Each arm of a take-out robot hangs from a plate that slides on two rails. One plate design should serve both arms. Datum: the axis of the arm's moving stage, at the plate's underside; x across the rails, y along them.

- Rails at x = -112.5 and 132.5, for 20 mm guide blocks (holes 32 x 36 mm, M5, 6 mm deep).
- A 20 mm upright, which carries the lift, stands with its back at x = -75. Its heel rests on the plate behind the passage, and a 15 mm brace at its back stands on the plate at y = -30, held from below by two M6 at x = -87 and -109.
- Stage, belts and cover move vertically between x = -55 and 77, back to y = 28; the arm passes in front.
- A plate 10 mm thick hangs below at x = 85 to 95, on three M5 at y = 0 and ±42.
- The drive belt's dog bolts on below at x = -82.5 for one arm and 102.5 for the other, two M5 at y = ±9.
- The bracket of the arm's cable chain is screwed to the left edge by two M5 at y = -37 and -18, and from above by one at x = -127, y = -38. The rear arm has a second chain bracket on top, on two M5 at x = -145, y = 31 and 57.
- Two M8 x 1 limit switches: one upright at x = -145, y = 10, and one lying along y at x = 16, which looks at the stage from behind.
- The other arm's plate follows on the same rails, as near as 174 mm from datum to datum. A buffer 30 mm thick and 40 mm long, on an M8 stud in the front plate's rear edge at x = -68, meets the rear arm's upright, whose front edge is at y = -54 from its own datum.
- Loads: 32 kg hanging, 1,080 N lift peaks, and about 180 Nm of pitching along y when the lowered arm is accelerated.
- 600 a year.

The moving stage needs a passage, so the plate is a U: a throat 156 mm wide, open at the front and ending at y = 33, with a 45 mm web behind it. The outline, 309 x 147 mm, stays inside the 174 mm spacing. A notch beside the throat's mouth lets the other plate's buffer reach the upright.

Three guide blocks carry it, since three points can't rock. Two sit 80 mm apart on the rail beside the upright, where the 180 Nm arrives as about 2.3 kN on each. The third steadies the far side.

Ground 6061 tooling plate, 15 mm thick, gives flat block seats without further work. The upright is fixed to the throat's edge by two M6 and a 6 mm dowel; an M6 hole there still has 4.5 mm of metal on either side. The block screws are sunk 8 mm, which leaves 7 mm under their heads. The counterbores at x = 148.5 set the right edge: at x = 154 it would leave a skin of only 0.75 mm beside them, which the cutter can push out or tear. The edge therefore lies at x = 156, which leaves 2.75 mm.

Both pairs of dog holes are drilled in every plate, so one part fits either arm.

The part in CadQuery (millimetres):

```python
"""Slide plate."""

import cadquery as cq


def pair(pitch, centre=0):
    return centre - pitch / 2, centre + pitch / 2


def row(count, pitch, centre=0):
    return tuple(centre + (k - (count - 1) / 2) * pitch for k in range(count))


def grid(us, vs):
    """Every point with these coordinates."""
    return [(u, v) for u in us for v in vs]


PITCH = {3: 0.5, 4: 0.7, 5: 0.8, 6: 1, 8: 1.25, 10: 1.5, 12: 1.75}
CLEARANCE = {3: 3.4, 4: 4.5, 5: 5.5, 6: 6.6, 8: 9, 10: 11, 12: 13.5, 16: 17.5}
COUNTERBORE = {4: 8.5, 5: 9.5, 6: 11, 8: 14.5}
PRESS = -0.02
GUIDE_H = 30
BLOCK_ALONG = 36
BLOCK_ACROSS = 32
BLOCK_SINK = 8
IDLER_W = 30
AXLE_COLLAR = 1
BELT_OFFSET = AXLE_COLLAR + IDLER_W / 2  # middle of a belt from the plate that carries its idler
BUFFER_STUD = 10
CHAIN_END = 40
CARRIAGE_X = 255
FRAME_W, PLATE_T = 290, 15
CROSS_W = 45
CROSS_X = (FRAME_W - CROSS_W) / 2
CROSS_INSIDE = FRAME_W / 2 - CROSS_W
MOUNT_T = 10
ROOT_STOP_X = -78
ARM_X = 245
SLIDE_X, SLIDE_Y, THROAT_Y = (-153, 156), (-69, 78), 33  # the right edge leaves 2.75 beside the counterbores of the block screws
FRAME_MIDDLE = CARRIAGE_X - ARM_X
SLIDE_BLOCKS = grid([FRAME_MIDDLE - CROSS_X], (-30, 50)) + [(FRAME_MIDDLE + CROSS_X, -19)]  # two beside the upright take the pitching of the arm
DOG_X, DOG_LEG, DOG_SCREWS = CROSS_INSIDE + BELT_OFFSET, -23.5, pair(18)
SLIDE_SWITCH = (-145, 10)
STAGE_SWITCH_X = 16
SLIDE_BUFFER_X = ROOT_STOP_X + FRAME_MIDDLE
PROFILE_W = 50
UPRIGHT_X = -PROFILE_W / 2 - GUIDE_H
UPRIGHT_T = 20
UPRIGHT_BACK = UPRIGHT_X - UPRIGHT_T
UPRIGHT_FRONT = -54
UPRIGHT_SCREWS, UPRIGHT_DOWEL, UPRIGHT_DOWEL_IN = pair(39), (-44, PLATE_T / 2), 10
BRACE_Y = SLIDE_BLOCKS[0][1]
BRACE_FOOT = (-12, -34)
GUARD_X = 85
GUARD_SCREWS = row(3, 42)
POST_SCREWS = (-37, -18)
POST_FOOT_SCREW = (26, -38)
RUNNER_CHAIN_END = 24
TOW_PLATE_SCREWS = grid([SLIDE_X[0] + 8], pair(26, RUNNER_CHAIN_END + CHAIN_END / 2))


def holes(body, side, points, d, depth=None):
    return body.copyWorkplane(side).pushPoints(points).hole(d, depth)


def tapped(body, side, points, size, depth):
    """Blind threads; the core hole goes three pitches deeper."""
    pitch = PITCH[size]
    body = holes(body, side, points, size, depth)
    return holes(body, side, points, round(size - pitch, 1), depth + 3 * pitch)


def counterbored(body, side, points, size, sink=None):
    return body.copyWorkplane(side).pushPoints(points).cboreHole(CLEARANCE[size], COUNTERBORE[size], sink or size)


def dowel_hole(point, d, depth):
    """Blind, so that the dowel stops on the drill's cone."""
    return (
        cq.Workplane("XY", origin=point)
        .polyline([(0, 0), (0, d / 2), (-depth, d / 2), (-depth - 0.3 * d, 0)])
        .close()
        .revolve(360, (0, 0), (1, 0))
    )


def block_holes(centres):
    return [p for x, y in centres for p in grid(pair(BLOCK_ACROSS, x), pair(BLOCK_ALONG, y))]


def dog_screws(side):
    return grid([FRAME_MIDDLE + side * (DOG_X + DOG_LEG)], DOG_SCREWS)


(left, right), (front, back), throat = SLIDE_X, SLIDE_Y, GUARD_X - 4

# sides to drill from
top = cq.Workplane("XY", origin=(0, 0, PLATE_T))
bottom = cq.Workplane("YX")  # points are (y, x)
upright_side = cq.Workplane("YZ", origin=(UPRIGHT_BACK, 0, 0))  # (y, z)
left_side = cq.Workplane("ZY", origin=(left, 0, 0))  # (z, y)
back_side = cq.Workplane("ZX", origin=(0, back, 0))  # (z, x)

plate = (
    cq.Workplane("XY")
    .polyline([
        (left, front),
        (UPRIGHT_BACK - 14, front),
        (UPRIGHT_BACK - 14, UPRIGHT_FRONT),
        (UPRIGHT_BACK, UPRIGHT_FRONT),
        (UPRIGHT_BACK, THROAT_Y),
        (throat, THROAT_Y),
        (throat, front),
        (right, front),
        (right, back),
        (left, back),
    ])
    .close()
    .extrude(PLATE_T)
)
for x, y, radius in [
    (UPRIGHT_BACK - 14, UPRIGHT_FRONT, 6),
    (UPRIGHT_BACK, UPRIGHT_FRONT, 1),
    (UPRIGHT_BACK, THROAT_Y, 6),
    (throat, THROAT_Y, 6),
]:
    plate = plate.edges("|Z").edges(cq.selectors.NearestToPointSelector((x, y, PLATE_T / 2))).fillet(radius)
plate = plate.edges("|Z and (<Y or >Y)").fillet(2)

plate = counterbored(plate, top, block_holes(SLIDE_BLOCKS), 5, BLOCK_SINK)
plate = counterbored(plate, top, dog_screws(-1) + dog_screws(1) + grid([GUARD_X + MOUNT_T / 2], GUARD_SCREWS), 5)
plate = counterbored(plate, bottom, [(BRACE_Y, UPRIGHT_BACK + x) for x in BRACE_FOOT], 6)
plate = tapped(plate, upright_side, grid(UPRIGHT_SCREWS, [PLATE_T / 2]), 6, 13)
plate = tapped(plate, left_side, grid([PLATE_T / 2], POST_SCREWS), 5, 10)
plate = holes(plate, top, [(left + POST_FOOT_SCREW[0], POST_FOOT_SCREW[1])], 5)
plate = plate.cut(dowel_hole((UPRIGHT_BACK, *UPRIGHT_DOWEL), 6 + PRESS, UPRIGHT_DOWEL_IN))
plate = holes(plate, top, TOW_PLATE_SCREWS, 5)
plate = tapped(plate, back_side, [(PLATE_T / 2, SLIDE_BUFFER_X)], 8, BUFFER_STUD + 2)
plate = holes(plate, top, [SLIDE_SWITCH], 8)  # M8 x 1, crosswise limit switch
plate = holes(plate, back_side, [(PLATE_T / 2, STAGE_SWITCH_X)], 8, back - THROAT_Y)  # M8 x 1, lift limit switch

result = plate
```
